On each wing of a drone, a servo with 0.45 N m and a 15 mm arm moves a foam elevon through ±30° by a pushrod, and this lever on the elevon must give at least 0.55 N m at the hinge without swinging the servo more than 55° either way. It seats 8 mm below the hinge in the elevon's own plane, which droops 6° aft, held by two 2.2 mm screws 11 mm apart and 22 mm aft of the hinge, and a 5 mm stiffening tube crosses its seat 14.5 mm aft and is glued to it. The pushrod's clevis has a 2.4 mm slot and a 1.6 mm pin, and should pull straight below the hinge at neutral; a stalled servo can load it with 44 N, and 3,000 are needed a year.

Torque asks for a lever longer than 15 x 0.55 / 0.45 = 18.3 mm, and the servo's swing for one shorter than 15 x sin 55° / sin 30° = 24.6 mm. I take 22 mm, which gives 0.66 N m and 47° of swing.

Nylon is tough enough for knocks in the grass, and 3,000 small identical pieces a year suit an injection mould that parts on the seat. The base is 18 mm square and 3 mm thick, so it covers both screws and reaches forward under the stiffening tube.

The arm leans forward from the base to bring the eye straight below the hinge. It is 2 mm thick at the eye, to enter the clevis, and about 16 mm deep at its root. On the pin, 44 N / (1.6 x 2) is 14 MPa. The screw holes lie along the mould's opening and are cored; the 1.7 mm eye lies across it and is drilled afterwards. The arm reaches 14 mm ahead of the base, so the mould's half on the seat's side needs a tongue there, about 2 mm thick, that reaches down to the arm's upper edge; a flat half would leave that space full of nylon.

The model, in OpenSCAD:

```openscad
// Horn.

$fn = 96;

ARM_T = 2;
HORN_R = 22;
EYE_D = 1.7;
HORN_V = 22;
HORN_W = 18;
HORN_SEAT = -8;
HORN_BASE_T = 3;
HORN_SCREW_X = 5.5;
DROOP = 6.069;  // degrees, the elevon's own plane runs from the hinge to the trailing edge
EYE = [HORN_R * sin(DROOP), -HORN_R * cos(DROOP)];  // in the elevon's plane
HORN_FOOT = HORN_SEAT - HORN_BASE_T;
EYE_R = 3;
eps = 0.1;

// A rounded block that narrows from z0 down to z1, and measures w by h at height at.
module mound(x, y, w, h, r, z0, z1, at, draft) {
    for_r1 = r + (z1 - at) * tan(draft);
    for_r2 = r + (z0 - at) * tan(draft);
    translate([x, y, z1])
        hull()
            for (i = [-1, 1], j = [-1, 1])
                translate([i * (w / 2 - r), j * (h / 2 - r), 0])
                    cylinder(h = z0 - z1, r1 = for_r1, r2 = for_r2);
}

module arm_profile() {
    front = HORN_V - HORN_W / 2;
    v = EYE[0];
    w = EYE[1];
    polygon([
        [front + 1, HORN_FOOT + 1],
        [v - EYE_R * cos(50), w + EYE_R * sin(50)],
        [v + EYE_R * cos(60), w - EYE_R * sin(60)],
        [front + HORN_W - 2, HORN_FOOT],
        [front + HORN_W - 2, HORN_FOOT + 1]
    ]);
    translate(EYE) circle(EYE_R);
}

module horn_moulding() {
    difference() {
        union() {
            intersection() {
                rotate([90, 0, 90])
                    linear_extrude(2 * ARM_T, center = true)
                        arm_profile();
                mound(0, HORN_V / 2, ARM_T, 3 * HORN_W, 0.5, HORN_SEAT, EYE[1] - 5, at = EYE[1], draft = 0.6);
            }
            mound(0, HORN_V, HORN_W, HORN_W, 2, HORN_SEAT, HORN_FOOT, at = HORN_SEAT, draft = 1);
        }
        for (x = [HORN_SCREW_X, -HORN_SCREW_X])
            translate([x, HORN_V, HORN_FOOT - eps])
                cylinder(h = HORN_BASE_T + 2 * eps, r = 1.2);
    }
}

difference() {
    horn_moulding();
    translate([0, EYE[0], EYE[1]])
        rotate([90, 0, 90])
            cylinder(h = 2 * ARM_T, d = EYE_D, center = true);
}
```
